A lithium pack of 2.9 kg lies on the hull floor of a vehicle that climbs stairs, and this piece has to hold it down and keep it from shifting, through shocks of 5 g. The pack is 175 mm across the hull, 120 mm along it and 72 mm high; from its middle, four M6 studs rise from the floor 103.5 mm to either side and 14 mm ahead and behind, and the hull's rear wall stands 6 mm behind the pack. Two foam pads, 46 x 30 x 8 mm, go on top of the pack and should be squeezed by 2.5 mm. The space is dry; 120 are needed a year.

The pack must be held in all directions without a hard edge pressing on its soft sleeve. I cut a cross from 1.52 mm 5052 sheet and bend it. Two arms, 50 mm wide, go down beside the pack to feet on the studs. The other two end in 22 mm lips that reach about 16 mm down its front and rear.

All sides leave 0.8 mm to the pack's largest size. Lip and gap together take 2.3 mm, so the rear one fits in the 6 mm before the wall. The top lies 77.5 mm over the floor, which squeezes the 8 mm pads to 5.5 mm.

A 5 g shock lifts with 142 N, 71 N on each foot. Over the 14.4 mm from leg to nut that is 1 N m on a section of 50 x 1.52 mm, or 53 MPa, far below the sheet's yield. The cut edges of legs and lips lie only 0.8 mm from the sleeve, which they could chafe through on a rough ride if they were left sharp. So I have the blank tumbled until its edges are rounded by about 0.3 mm, before it is bent; the program doesn't draw this rounding. The feet are bent first, then lips and legs.

CAD program (build123d, mm):

```python
"""Battery strap."""

from build123d import *

SIDES = (1, -1)  # left, right
THIN = 1.52
THIN_BEND = 2
CLEAR = {3: 3.4, 4: 4.5, 5: 5.5, 6: 6.6, 8: 9, 10: 11}  # clearance holes
BATTERY = (120, 175, 72)
STRAP_W = 50
STRAP_FOOT = 24
STRAP_LIP = 22
PAD = (46, 30, 8)
PAD_SQUEEZE = 2.5
STRAP_GAP = 0.8
STRAP_TOP = BATTERY[2] + PAD[2] - PAD_SQUEEZE
STRAP_STUDS = [(x, side * (BATTERY[1] / 2 + 16)) for side in SIDES for x in (-14, 14)]
BASE = (Align.CENTER, Align.CENTER, Align.MIN)


def folded(plane, points, thickness, radius):
    """The section of bent sheet, from the corners of its middle line."""
    with BuildSketch(plane) as section:
        with BuildLine():
            FilletPolyline(*points, radius=radius + thickness / 2)
        trace(line_width=thickness)
    return section.sketch


leg, lip, top = BATTERY[1] / 2 + STRAP_GAP + THIN / 2, BATTERY[0] / 2 + STRAP_GAP + THIN / 2, STRAP_TOP + THIN / 2
foot = BATTERY[1] / 2 + STRAP_FOOT
with BuildPart() as strap:  # the blank is tumbled before bending, which rounds its cut edges by about 0.3 mm; it isn't drawn
    extrude(folded(Plane.YZ, [(-foot, THIN / 2), (-leg, THIN / 2), (-leg, top), (leg, top), (leg, THIN / 2), (foot, THIN / 2)], THIN, THIN_BEND), amount=STRAP_W / 2, both=True)
    extrude(folded(Plane.XZ, [(-lip, top - STRAP_LIP), (-lip, top), (lip, top), (lip, top - STRAP_LIP)], THIN, THIN_BEND), amount=STRAP_W / 2, both=True)
    with Locations(*STRAP_STUDS):
        Cylinder(CLEAR[6] / 2, THIN, align=BASE, mode=Mode.SUBTRACT)

result = strap.part
```
